In a small robot, a 68 g battery lies above two servos and must neither rattle on their metal cases nor wear through its sleeve. The servos' flat tops are level. Each is 34 mm long from front to rear and 23 mm wide, with a 12 mm gap between them. The battery's two cells are 18.8 mm across and lie crosswise, their axes 11.6 and 30.4 mm behind the servos' front ends, and their undersides 1.1 mm above the tops. Their upper sides touch the flat ceiling of the battery's housing, 19.9 mm above the servos' tops. The battery is slid in from the rear after this piece is in place.

Two round cells over flat metal touch along two lines, so a soft sheet between them is enough. I die-cut it from 1.5 mm foam. The 1.1 mm gap squeezes it by 0.4 mm, about a quarter, which presses the pack up against the ceiling and still lets it slide in. At that depth each cell presses a strip about 5.5 mm wide into the foam. The pad is 30 mm from front to rear, so both strips lie on it, the rear one just inside its edge. Its 46 mm width bridges the gap and rests 17 mm on each servo, where it is stuck down so that the incoming battery can't push it along. The corners are rounded by 2 mm.

The part in build123d (millimetres):

```python
"""Battery pad."""

from math import acos, sin, tan
from build123d import *

PAD_SIZE = (30.0, 46.0, 1.5)


def area(corners):
    return sum(a[0] * b[1] - b[0] * a[1] for a, b in zip(corners, corners[1:] + corners[:1])) / 2


def outline(corners, plane=Plane.XY):
    """A face through corners (x, y, radius), which looks along its plane's normal."""
    corners = corners if area(corners) > 0 else corners[::-1]
    points, turns = [Vector(c[0], c[1]) for c in corners], []
    for k, corner in enumerate(corners):
        here, radius = points[k], corner[2] if len(corner) > 2 else 0
        back, on = (points[k - 1] - here).normalized(), (points[(k + 1) % len(points)] - here).normalized()
        half = acos(back.dot(on)) / 2
        run = radius / tan(half)
        turns.append((here + back * run, here + (back + on).normalized() * (radius / sin(half) - radius), here + on * run) if radius else (here, None, here))
    edges = []
    for (start, middle, end), following in zip(turns, turns[1:] + turns[:1]):
        if middle is not None:
            edges.append(Edge.make_three_point_arc(start, middle, end))
        if (following[0] - end).length > 1e-6:
            edges.append(Edge.make_line(end, following[0]))
    return plane.location * Face(Wire(edges))


def rectangle(x0, x1, y0, y1, radius=0):
    return [(x0, y0, radius), (x1, y0, radius), (x1, y1, radius), (x0, y1, radius)]


def centred(wide, high, radius=0, at=(0, 0)):
    return rectangle(at[0] - wide / 2, at[0] + wide / 2, at[1] - high / 2, at[1] + high / 2, radius)


with BuildPart() as pad:
    extrude(outline(centred(*PAD_SIZE[:2], 2)), PAD_SIZE[2])

result = pad.part
```
